Closing a quadcopter's hollow front arm from below and standing the aircraft on the floor are this piece's two jobs. Measured from the hinge axis and the arm's underside, the channel is centred on y 7.5, between 1 mm walls 8.8 mm apart inside at x 23 and 7.6 mm near the motor. Nearer the hinge the walls are 2 mm thick and 5.6 mm apart inside, and from x 23.5 to 19 the underside climbs to z 2.7. It ends in a round pod, 19.5 mm across at (76, 7.5), with its rim at z -1.5 and a deck at z 3.4. The floor is at z -35.5. Screw bosses face down at x 13.5, 36 and 59, each 2.3 mm above the underside there, and motor fixings at (82, 7.5) and (73, 2.3). Ribs 1 mm thick stand inside the walls at x 26.5, 31.5, 41.5, 47.5 and 53.5. A window of 6.4 x 3.3 mm at (4.4, 5.3), its length pointing away from the hinge, must be filled once a plug has passed, save for the motor's three 0.7 mm wires, which leave through its hinge end. The foot takes 2.2 N from any side; 200,000 a year.

I combine lid and leg in one ABS moulding, which saves a joint just where landings load it. The plate is 1.0 mm thick with 0.15 mm of play to the arm's walls. Notches take the arm's ribs and close the channel into a box against twist.

The leg tapers from about 10 mm square to 5 mm at the foot. It is hollow from above with 1 mm walls, so it cools evenly and leaves the mould easily. With 2.2 N sideways the stress at its top, a hollow square with round corners, is 2.2 x 34 / 75 = 1.0 MPa, so moulding sets the wall, not load.

Three short screws hold the plate. Two longer ones pass through bosses beside the leg into the motor, and ribs between those bosses bear on the pod's deck and take the leg's leverage. A fin rises into the plug's window and keeps the wires close to the hinge. As drawn it does not fill the window: it is 1.9 mm wide and leaves 0.7 mm open on each side, which the plate's play can make 0.85 mm on one, so a 0.7 mm wire can slip in. The fin must be 2.9 mm wide; that leaves 0.2 mm on each side, or 0.35 mm at most on one, too little for a wire.

The model, in build123d:

```python
"""Front cover A."""

import math
from functools import cache
from build123d import *

DRAFT = 1.0
GATE_SINK = 0.6                             # a gate lies this far behind a face that fits or slides
COVE_R = 0.55
CLEAR_D = 1.6
HEAD_HOLE_D = 2.9
SEAT = 1.0                                  # plastic under a screw's head
FRONT_Z = 35.5
ARM_L, CRANK = 76, 7.5
ARM_WALL, ROOT_WALL = 1.0, 2.0              # the arm's sides are thicker at its root
ROOT_Z0, ROOT_Z1, ROOT_W = 2.7, 10.2, 9.6
EYE_R = 4.6
POST_D = 5.3
NECK_ANGLES = (140, 310)                    # where the neck leaves the eye
BEAM_W = (10.8, 9.6)
BEAM_H = (11.5, 7.9)
CHEVRON = [(18.5, 1), (13, 7.5), (16, 14)]
RAMP = (19, 23.5)
POD_D, POD_H, POD_DROP = 19.5, 8.2, 1.5     # the pod hangs a little below the beam
POD_DECK = (3.4, 4.4)
COVER_T, COVER_PLAY = 1.0, 0.15
COVER_GATE_Y = CRANK + POD_D / 2 - ARM_WALL - COVER_PLAY - GATE_SINK
COVER_SCREWS = [(13.5, ROOT_Z0), (36, 0), (59, 0)]
COVER_KEYS, KEY = (26.5, 31.5, 41.5, 47.5, 53.5), 1.0
CUP_H = 1.3
LEG_FOOT, LEG_OUT = 5, 4
WIRE_ANGLE = 50
WIRE_R = 4.1
PLUG_WAY = (6.4, 3.3)                       # windows that pass the motor's plug
MOTOR_SCREW_R = 6


def tan(degrees):
    return math.tan(math.radians(degrees))


def polar(r, degrees):
    return r * math.cos(math.radians(degrees)), r * math.sin(math.radians(degrees))


def turned(corners, degrees, to=(0, 0)):
    c, s = polar(1, degrees)
    return [(to[0] + x * c - y * s, to[1] + x * s + y * c, *r) for x, y, *r in corners]


def both_sides(half):
    return half + [(x, -y, r) for x, y, r in reversed(half) if y]


def oblong(x0, x1, y0, y1, r=0):
    return [(x1, y0, r), (x1, y1, r), (x0, y1, r), (x0, y0, r)]


def outline(corners, z=0, inset=0):
    """A closed wire through corners (x, y, radius), moved inward by inset."""
    spots = [Vector(c[0], c[1], z) for c in corners]
    hand = math.copysign(1, sum((a.cross(b)).Z for a, b in zip(spots, spots[1:] + spots[:1])))
    bends = []
    for k, corner in enumerate(corners):
        come, go = (spots[k] - spots[k - 1]).normalized(), (spots[(k + 1) % len(spots)] - spots[k]).normalized()
        turn = math.atan2(come.cross(go).Z, come.dot(go))
        left = Vector(0, 0, 1).cross(come + go).normalized()
        tip = spots[k] + left * (hand * inset / math.cos(turn / 2))
        r = max(corner[2] - inset * hand * math.copysign(1, turn), 0.2) if len(corner) > 2 and corner[2] else 0
        run = r * math.tan(abs(turn) / 2)
        bends.append((tip - come * run, tip + left * math.copysign(r / math.cos(turn / 2) - r, turn), tip + go * run, r))
    edges = []
    for (start, middle, end, r), following in zip(bends, bends[1:] + bends[:1]):
        if r:
            edges.append(Edge.make_three_point_arc(start, middle, end))
        if (following[0] - end).length > 1e-6:
            edges.append(Edge.make_line(end, following[0]))
    return Wire(edges)


def tapered(corners, z0, z1, draft=DRAFT, true_at=None, inset=0):
    """A drafted extrusion that has its outline at z0 (or true_at) and narrows toward z1."""
    lean = math.copysign(1, z1 - z0) * tan(draft)
    start = z0 if true_at is None else true_at
    return Solid.make_loft([outline(corners, z, inset + (z - start) * lean) for z in sorted((z0, z1))], ruled=True)


def pin(at, d, z0, z1, draft=0.6):
    """A round boss or core pin, d across at z0, that narrows toward z1."""
    place = Plane((at[0], at[1], z0), z_dir=(0, 0, z1 - z0))
    height = abs(z1 - z0)
    return Solid.make_cone(d / 2, d / 2 - height * tan(draft), height, place) if draft else Solid.make_cylinder(d / 2, height, place)


def across(profile, inset=0, y=(-60, 60)):
    """A side profile (x, z), extruded across the arm."""
    return Solid.extrude(Plane.XZ.offset(-y[0]) * Face(outline(profile, 0, inset)), (0, y[1] - y[0], 0))


def creases(part, where, inward=True):
    """The edges at which a part's faces turn inward, or outward, by more than 30 degrees; where picks them by their middles."""
    normals = {}
    for face in part.faces():
        for edge in face.edges():
            if where(edge @ 0.5):
                normals.setdefault(edge, []).append(face.normal_at(edge @ 0.5))
    return [edge for edge, (a, *b) in normals.items() if b and a.get_angle(b[0]) > 30 and (a.cross(b[0]).dot(edge % 0.5) < 0) == inward]


ROOT_IN, ROOT_OUT = CRANK - ROOT_W / 2, CRANK + ROOT_W / 2
ROOT_END = RAMP[0] + 3


def neck(angle, y, r):
    """The corner at which the eye's tangent at that angle meets the side of the root."""
    c, s = polar(1, angle)
    return (EYE_R - y * s) / c, y, r


def root_plan(end=ROOT_END):
    a, b = NECK_ANGLES
    eye = [(*polar(EYE_R / polar(1, (b - a) / 4)[0], a + (b - a) * part), EYE_R) for part in (0.25, 0.75)]
    return [(end, ROOT_IN, 0), (end, ROOT_OUT, 0), neck(a, ROOT_OUT, 3), *eye, neck(b, ROOT_IN, 7)]


def beam_plan(start):
    half = [(ARM_L - 2.5, 8.6, 0), (ARM_L - 10, BEAM_W[1] / 2, 8), (start, BEAM_W[0] / 2, 0)]
    return [(x, CRANK + y, r) for x, y, r in both_sides(half)]


def under_arm(lift=0):
    return across([(-30, -50), (120, -50), (120, lift - POD_DROP), (ARM_L - 8, lift - POD_DROP), (ARM_L - 13, lift), (RAMP[1] + lift / 3, lift), (RAMP[0] + lift / 3, ROOT_Z0 + lift), (-30, ROOT_Z0 + lift)])


def over_beam(drop=0):
    slope = (BEAM_H[1] - BEAM_H[0]) / (ARM_L - POD_D / 2 - CHEVRON[1][0])
    return across([(0, 20), *[(x, BEAM_H[0] - drop + (x - CHEVRON[1][0]) * slope) for x in (0, 90)], (90, 20)])


def root_room(inset, top):
    """The channel between the root's thick sides, up to the eye."""
    channel = tapered(root_plan(ROOT_END + 5), -2, top, true_at=ROOT_Z0, inset=inset + ROOT_WALL - ARM_WALL)
    return channel - tapered(turned(oblong(-12, POST_D / 2 + inset + 0.1, -12, 12), WIRE_ANGLE), 12, -4)


def lead_window(start=-0.4, play=(0, 0)):
    """The plan of the window through which the plug comes up beside the eye, or of the fin that stands in it."""
    length, width = PLUG_WAY
    return turned(oblong(WIRE_R + start, WIRE_R - 0.4 + length - play[0], play[1] - width / 2, width / 2 - play[1], 0.4), WIRE_ANGLE)


def keys(play=0):
    """Ribs in the arm's sides, or their notches in the cover: they close the channel into a box against twisting.."""
    ribs = []
    for x in COVER_KEYS:
        wall = (BEAM_W[0] + (BEAM_W[1] - BEAM_W[0]) * (x - CHEVRON[1][0]) / (ARM_L - POD_D / 2 - CHEVRON[1][0])) / 2 - ARM_WALL
        ribs += [oblong(x - KEY / 2 - play, x + KEY / 2 + play, *sorted(CRANK + side * y for y in (wall - KEY - play, wall + 0.1))) for side in (1, -1)]
    return [tapered(rib, -play, BEAM_H[0], -0.55) - over_beam(ARM_WALL - 0.1) for rib in ribs]


MOTOR_SCREWS = [polar(MOTOR_SCREW_R, a) for a in (0, 120, 240)]
POD_SCREWS = [(ARM_L + x, CRANK + y) for x, y in MOTOR_SCREWS[::2]]     # these two also hold the cover and its leg


def leg_rows(length):
    """The leg at the cover and at the foot: its middle, width, corner radius, z. Its top stands clear of the outer motor screw."""
    wide = LEG_FOOT + 0.14 * length
    x = ARM_L + min(0, MOTOR_SCREW_R - HEAD_HOLE_D / 2 - 0.25 - wide / 2)
    return [(x, CRANK + LEG_OUT - (wide - LEG_FOOT) / 2 + 0.02 * length, wide, wide / 3, -POD_DROP), (ARM_L, CRANK + LEG_OUT, LEG_FOOT, LEG_FOOT / 3, -length)]


def leg(length, inset=0):
    return Solid.make_loft([outline(oblong(x - w / 2, x + w / 2, y - w / 2, y + w / 2, r), z + inset * (1 if z < -POD_DROP else 1.5), inset) for x, y, w, r, z in leg_rows(length)], ruled=True)


def head_holes():
    return [pin((x, CRANK), HEAD_HOLE_D, z - 1, z + CUP_H, DRAFT) for x, z in COVER_SCREWS] + [pin(at, HEAD_HOLE_D, POD_DECK[0] - SEAT, -POD_DROP - 0.5, -0.55) for at in POD_SCREWS]


@cache
def arm_cover(length):
    """The plate that closes the arm from below, with the leg."""
    gap = ARM_WALL + COVER_PLAY
    with BuildPart() as cover:
        add(tapered(beam_plan(ROOT_END), -3, 5, true_at=0, inset=gap))
        add(root_room(gap, 5))
        fillet(creases(cover.part, lambda at: at.X < ROOT_END + 2 and 0 < at.Z < ROOT_Z0, inward=False), COVE_R - COVER_PLAY)
        add(pin((ARM_L, CRANK), POD_D - 2 * gap, -POD_DROP - 0.5, 5, DRAFT))
        add(tapered(oblong(ARM_L - 6, ARM_L + 6, COVER_GATE_Y, CRANK + POD_D), 5, -POD_DROP - 1, true_at=-POD_DROP), mode=Mode.SUBTRACT)     # a flat for the gate's vestige
        add(under_arm(COVER_T), mode=Mode.INTERSECT)
        add([under_arm(), *keys(COVER_PLAY)], mode=Mode.SUBTRACT)
        add(leg(length))
        fillet(cover.faces().sort_by(Axis.Z)[0].edges(), 0.7)
        add(leg(length, COVER_T), mode=Mode.SUBTRACT)
        for x, z in COVER_SCREWS:
            add(pin((x, CRANK), HEAD_HOLE_D + 2.1, z + 0.5, z + CUP_H + SEAT, 2))
            add(pin((x, CRANK), CLEAR_D, z, z + 4, 0), mode=Mode.SUBTRACT)
        # A fin stands in the plug's window, with room round it, and keeps the leads close to the eye
        add(tapered(lead_window(0.45, (0.2, 0.7)), ROOT_Z0 + 0.5, ROOT_Z1 - 0.1, 0.55, ROOT_Z1))
        # Two bosses and the ribs between them bear on the pod's deck and take the leg's leverage
        add([pin(at, HEAD_HOLE_D + 2.1, 0.5 - POD_DROP, POD_DECK[0]) for at in POD_SCREWS])
        for rib in (oblong(MOTOR_SCREW_R / 2 - 0.5, MOTOR_SCREW_R / 2 + 0.6, -4, 4), oblong(MOTOR_SCREW_R / 2, 7.8, -0.55, 0.55)):
            add(tapered(turned(rib, -60, (ARM_L, CRANK)), 0.5 - POD_DROP, POD_DECK[0], 0.55))
        add([*head_holes(), *[pin(at, CLEAR_D, 0, POD_H, 0) for at in POD_SCREWS]], mode=Mode.SUBTRACT)
    return cover.part


result = arm_cover(FRONT_Z)
```
